A push-along toy spider, built by children from a kit, has a body with a floor and a back. One part serves as both.

Origin: above the wheel axis, on the centre line; x across, y to the rear.
- Four blocks plug in from one face with 6.45 mm snap pegs at x = ±24, y = ±12.
- On the back, two headed pins at x = ±12, y = -12 clamp a 6 mm neck plate beneath.
- Side pieces stand with their inner faces at x = ±30 and must not be touched.
- Pin holes follow the kit: 12 mm grid, 6 mm thick, bore 6.4 mm, recess 7.8 mm wide and 2 mm deep at each face.
- A full row of free holes is wanted behind the rear blocks.
- A child's hand presses on the back with 25 N.
- It must work either way up. 200,000 a year.

The pegs need columns out to x = ±24 and rows from y = -12 to 12. One free row behind them makes a grid of 5 × 4 holes. The outline lies 5.85 mm outside the outer holes, so the plate is 59.7 mm wide and clears each side piece by 0.15 mm.

A solid 6 mm slab would cool slowly and sink. The plate is cored from both faces instead, leaving a 1.6 mm web in the middle plane, a 1.2 mm rim and a 10 mm ring round each hole. Both faces are then alike, and either can be up.

With 25 N in the middle of the 48 mm span, the bending moment is 25 × 48 / 4 = 300 N mm. The two rims alone have a section modulus of 2 × 1.2 × 6² / 6 = 14.4 mm³, so they would see 21 MPa, which ABS bears.

It is injection moulded in a plain two-plate mould. The pockets have 2° of draft, and round pads between the rings take the ejectors.

CAD program (CadQuery, mm):

```python
"""Body plate. The origin is in the middle of the plate, 6 mm behind the wheel axis: y = 0 here is y = 6 in the brief."""

import math
import cadquery as cq

PITCH = 12
THICK = 6
BORE_D = 6.4
RECESS_D = 7.8
RECESS_DEPTH = 2
LEDGE_D = 7.7  # at the recess's floor
LEAD_IN = 0.2
EDGE = 5.85  # from a hole to the outline, so that neighbours on the grid clear each other
DRAFT = 0.5
RIM = 1.2
WEB = 1.6
EDGE_R = 0.4
POCKET_R = 0.4
FLOOR_R = 0.25
RING_R = 0.2
POCKET_DRAFT = 2
PLATE_RING_D = 10
PLATE_CORNER_R = 7
PAD_D = 3.2
PAD_HEIGHT = 0.8
BODY_GRID = (5, 4)


def grid(columns, rows):
    return [((i - (columns - 1) / 2) * PITCH, (j - (rows - 1) / 2) * PITCH) for i in range(columns) for j in range(rows)]


columns, rows = BODY_GRID
span_x, span_y = (columns - 1) * PITCH, (rows - 1) * PITCH
right, top = span_x / 2, span_y / 2
holes = grid(columns, rows)
pads = grid(columns - 1, rows) + grid(columns, rows - 1)
pocket_depth = (THICK - WEB) / 2
floor_inset = pocket_depth * math.tan(math.radians(POCKET_DRAFT))

# Rings along the rim of the half at y > 0, counterclockwise, with the rim's direction before and after each
side_ys = [y for _, y in grid(1, rows) if 0 < y < top]
top_xs = [x for x, _ in grid(columns, 1) if abs(x) < right]
rim_rings = (
    [(right, y, 0, 0) for y in side_ys]
    + [(right, top, 0, 90)]
    + [(x, top, 90, 90) for x in reversed(top_xs)]
    + [(-right, top, 90, 180)]
    + [(-right, y, 180, 180) for y in reversed(side_ys)]
)


def polar(center, radius, angle):
    a = math.radians(angle)
    return (center[0] + radius * math.cos(a), center[1] + radius * math.sin(a))


def arc(center, z, radius, start, sweep):
    """An arc about a centre from a start angle, clockwise if the sweep is negative."""
    plane = cq.Plane(
        origin=(*center, z),
        xDir=(*polar((0, 0), 1, start), 0),
        normal=(0, 0, math.copysign(1, sweep)),
    )
    edge = cq.Edge.makeCircle(radius, cq.Vector(0, 0, 0), cq.Vector(0, 0, 1), 0, abs(sweep))
    return edge.moved(cq.Location(plane))


def pocket_outline(inset, z):
    """What is left of half a face between the rings, with its tips rounded."""
    rim_x = right + EDGE - RIM - inset
    ring_r = PLATE_RING_D / 2 + inset
    tip_r = POCKET_R - inset
    reach = PLATE_RING_D / 2 + POCKET_R  # from a ring's centre to a tip's centre
    t = math.degrees(math.acos((EDGE - RIM - POCKET_R) / reach))

    def line(start, end):
        return cq.Edge.makeLine(cq.Vector(*start, z), cq.Vector(*end, z))

    point = (rim_x, 0)
    edges = [line((-rim_x, 0), point)]
    for x, y, before, after in rim_rings:
        ring = (x, y)
        first_tip = polar(ring, reach, before - t)
        last_tip = polar(ring, reach, after + t)
        edges += [
            line(point, polar(first_tip, tip_r, before)),
            arc(first_tip, z, tip_r, before, 180 - t),
            arc(ring, z, ring_r, before - t, after - before + 2 * t - 360),
            arc(last_tip, z, tip_r, after + t + 180, 180 - t),
        ]
        point = polar(last_tip, tip_r, after)
    edges.append(line(point, (-rim_x, 0)))
    return cq.Wire.assembleEdges(edges)


# Half of the pocket, narrowing towards the web
inner_ring = cq.Solid.makeCone(PLATE_RING_D / 2 + floor_inset, PLATE_RING_D / 2, pocket_depth)
inner_rings = (
    cq.Workplane("XY", origin=(0, 0, WEB / 2))
    .pushPoints([(x, y) for x in top_xs for y in side_ys])
    .eachpoint(lambda loc: inner_ring.moved(loc))
)
half_core = cq.Workplane(
    obj=cq.Solid.makeLoft([pocket_outline(floor_inset, WEB / 2), pocket_outline(0, THICK / 2)], True)
).cut(inner_rings, clean=False)

# The kit's hole from a face at z = 0 downward: a recess for lips and collars, then the bore.
pin_hole = (
    cq.Workplane("XZ")
    .polyline([
        (0, 0),
        (0, -THICK / 2),
        (BORE_D / 2, -THICK / 2),
        (BORE_D / 2, -RECESS_DEPTH),
        (LEDGE_D / 2, -RECESS_DEPTH),
        (RECESS_D / 2, -LEAD_IN),
        (RECESS_D / 2 + LEAD_IN, 0),
    ])
    .close()
    .revolve(360, (0, 0), (0, 1))
    .val()
)
pin_holes = (
    cq.Workplane("XY", origin=(0, 0, THICK / 2))
    .pushPoints(holes)
    .eachpoint(lambda loc: pin_hole.moved(loc))
)

# A flat piece, alike on both faces: the upper half gets pockets, ejector pads and pin holes, and is mirrored.
outline = cq.Sketch().rect(span_x + 2 * EDGE, span_y + 2 * EDGE).vertices().fillet(PLATE_CORNER_R)
piece = (
    cq.Workplane("XY")
    .placeSketch(outline)
    .extrude(THICK / 2, taper=DRAFT)
    .faces(">Z")
    .edges()
    .fillet(EDGE_R)
    .cut(half_core)
    .cut(half_core.rotate((0, 0, 0), (0, 0, 1), 180))
)


def pocket_edges(z):
    """The pocket's edges at a height, without the outline."""
    x = right + EDGE - 0.75 * RIM
    y = top + EDGE - 0.75 * RIM
    return cq.selectors.BoxSelector((-x, -y, z - 0.1), (x, y, z + 0.1), boundingbox=True)


piece = piece.edges(pocket_edges(WEB / 2)).fillet(FLOOR_R)
piece = piece.edges(pocket_edges(THICK / 2)).fillet(RING_R)

ejector_pads = (
    cq.Workplane("XY", origin=(0, 0, WEB / 2))
    .pushPoints(pads)
    .circle(PAD_D / 2)
    .extrude(PAD_HEIGHT)
)

piece = piece.cut(pin_holes).union(ejector_pads)
result = piece.union(piece.mirror("XY"), clean=False)
```
